A finger pushes this key 3 mm to switch a monitor on or off, with up to 10 N. It works in a guide whose opening is 22.6 × 16.6 mm at its inner end, 10 mm behind the front plane. The guide must also keep the key from falling out forwards.

On the key's axis, a switch shaft with a 3.7 mm end waits 20 mm behind the front plane and must be pushed squarely. A return spring of 8.6 mm outside and 7.4 mm inside diameter surrounds that axis. It is 29 mm long as fitted and rests on a fixed wall 30 mm behind the front plane. The key is fitted from behind, is used indoors and needs flame class V-0. We need 20,000 a year.

The key has to slide freely, stay captive and pass the push on along its axis. It is an ABS V0 injection moulding, parted behind its flange so that it needs no side core.

The cap is 22 × 16 mm, which leaves 0.3 mm all round in the guide, and it stands 1 mm proud so the finger finds it. A 25 × 19 mm flange behind the guide overlaps the opening by 1.2 mm on each side and stops the key at rest.

The cap is hollow, with a 2 mm front and 1.6 mm walls. From its middle a stem runs back to the shaft. At 6.4 mm diameter it sits inside the spring with 0.5 mm to spare all round, and the spring presses on the inside of the front. The stem is cored to 2.8 mm at its end to keep its wall thin; the 3.7 mm shaft still bears on the rim of that hole.

CAD program (FreeCAD, mm):

```python
"""Power key."""

import math

import FreeCAD as App
import Part
from FreeCAD import Vector

DRAFT = 0.6
POWER_KEY = (22, 16)
GUIDE_Y = 10
STEM_Y = 20

Y_AXIS = Vector(0, 1, 0)


def less(size, wall):
    return size[0] - 2 * wall, size[1] - 2 * wall


def inset(length):
    """How far the draft moves a wall in over that length."""
    return length * math.tan(math.radians(DRAFT))


def outline(y, size, corner):
    """A rounded rectangle of that size at depth y."""
    x, z = size[0] / 2 - corner, size[1] / 2 - corner
    arcs = []
    for i, (cx, cz) in enumerate([(x, z), (-x, z), (-x, -z), (x, -z)]):
        angles = [math.radians(90 * i + a) for a in (0, 45, 90)]
        arcs.append([
            Vector(cx + corner * math.cos(a), y, cz + corner * math.sin(a))
            for a in angles
        ])
    edges = []
    for i, arc in enumerate(arcs):
        edges.append(Part.LineSegment(arcs[i - 1][2], arc[0]).toShape())
        edges.append(Part.Arc(*arc).toShape())
    return Part.Wire(edges)


def block(y0, y1, size, corner):
    """A rounded block of that size at depth y0, narrowing toward y1."""
    d = inset(y0 - y1)
    return Part.makeLoft(
        [outline(y0, size, corner), outline(y1, less(size, d), corner - d)],
        True,  # solid
        True,  # ruled
    )


flange = GUIDE_Y + 1.5
length = STEM_Y - 1
stem = Part.makeCone(6.4 / 2, 6.4 / 2 - inset(length), length, Vector(0, 1, 0), Y_AXIS)
bore = Part.makeCone(2.8 / 2, 2.8 / 2 - inset(length), length, Vector(0, STEM_Y, 0), -Y_AXIS)

key = block(GUIDE_Y, -1, POWER_KEY, 1.3)
front = min(key.Faces, key=lambda face: face.CenterOfMass.y)
key = key.makeFillet(0.5, front.Edges)
key = key.fuse(block(flange, GUIDE_Y, less(POWER_KEY, -1.5), 2))
key = key.cut(block(flange, 1, less(POWER_KEY, 1.6), 0.6))
key = key.fuse(stem).cut(bore).removeSplitter()

result = key
Part.show(result)
```
